Job: a fixed axle for the front idler of a tracked chassis, held in a fork with an arm on each side.

Positions from the idler's middle, the same both ways:
- Ball bearings, 17 mm bore and 12 mm wide, centred at 32 mm.
- A spacer, 52 mm long with a 17.3 mm bore, lies between their inner rings, so that the nuts don't press through the balls.
- Sleeves with a 17.3 mm bore lie between the bearings' inner rings and the nuts, and end at 63 mm. The fork arms, 15 mm thick, hold them at 52.5 mm.
- Standard M12 lock nuts, 14.4 mm high, on 2.5 mm washers clamp the stack at 40 N m.
- The axle goes in from one side, last of all, and must be held still from either end while a nut is turned.

Worst load: 7.2 kN on the idler, across the axle, when a stone jams the track. Wet and muddy. 200 a year.

Each arm takes 3.6 kN, 20.5 mm outside its bearing, so the axle bends with 74 N m between the bearings. On 17 mm that is 74,000 / 482 mm³ = 153 MPa.

The shank is ground to 17 mm for the bearings. It ends at 62.5 mm each way, 0.5 mm short of the stack, so the nuts clamp the sleeves and never bottom on the shoulder. The M12 ends run to 81 mm, 1.1 mm past the nuts. Being thinner than the shank, they also lead it through the bores.

A relief 9.4 mm across and 3.5 mm wide lets the thread run out. It is the weakest place in tension: 40 N m gives about 16.7 kN, or 241 MPa. With the key in the far end, turning the nut also twists the relief: about half of the 40 N m passes through the thread, and 20,000 / 163 mm³ = 123 MPa. Together that counts as √(241² + 3 × 123²) = 322 MPa. Mild steel would yield there, and so would normalised C45, at about 305. The axle must be C45 quenched and tempered, which holds 430.

Each end has a 6 mm hexagon socket, 6 mm deep, so a key holds the axle. The hole goes 3 mm deeper for the broach's chips.

The model, in CadQuery:

```python
"""Idler axle."""

import math

import cadquery as cq

idler_hub = 39
bearing_bore = 17
seat_recess = 1
axle_thread = 12
axle_short = 0.5
AXLE_END = {12: (1.75, 9.4, 3.5, 6), 16: (2, 13, 4, 8)}  # pitch, the relief's diameter and width, hexagon socket
socket_play, socket_room = 0.05, 3  # a side; drilled beyond the hexagon for the broach's chips
idler_axle_end = 81
lead_in = 0.5
fork_sleeve = 25
idler_stack = idler_hub - seat_recess
idler_shank = idler_stack + fork_sleeve


def wheel_axle(stack, end, size):
    """The shank ends just short of the stack, so that the nuts clamp the inner rings: M12 at 40 N m, M16 at 60.
    A key in the socket at either end holds it while a nut is turned."""
    r, thread, shoulder = bearing_bore / 2, size / 2, stack - axle_short
    _, relief_d, relief, socket = AXLE_END[size]
    half = [
        (r, shoulder - lead_in),
        (r - lead_in, shoulder),
        (relief_d / 2, shoulder),
        (relief_d / 2, shoulder + relief),
        (thread, shoulder + relief),
        (thread, end - 1),
        (thread - 1, end),
        (socket / 2, end),
        (socket / 2, end - socket - socket_room),
        (0, end - socket - socket_room),
    ]
    part = (
        cq.Workplane("XZ")
        .polyline(half + [(x, -z) for x, z in reversed(half)])
        .close()
        .revolve(360, (0, 0, 0), (0, 1, 0))
    )
    across_corners = (socket + 2 * socket_play) / math.cos(math.pi / 6)
    for way in (1, -1):
        part = part.cut(
            cq.Workplane("XY", origin=(0, 0, way * end))
            .polygon(6, across_corners)
            .extrude(-way * socket)
        )
    return part


IDLER_AXLE = (idler_shank, idler_axle_end, axle_thread)

result = wheel_axle(*IDLER_AXLE)
```
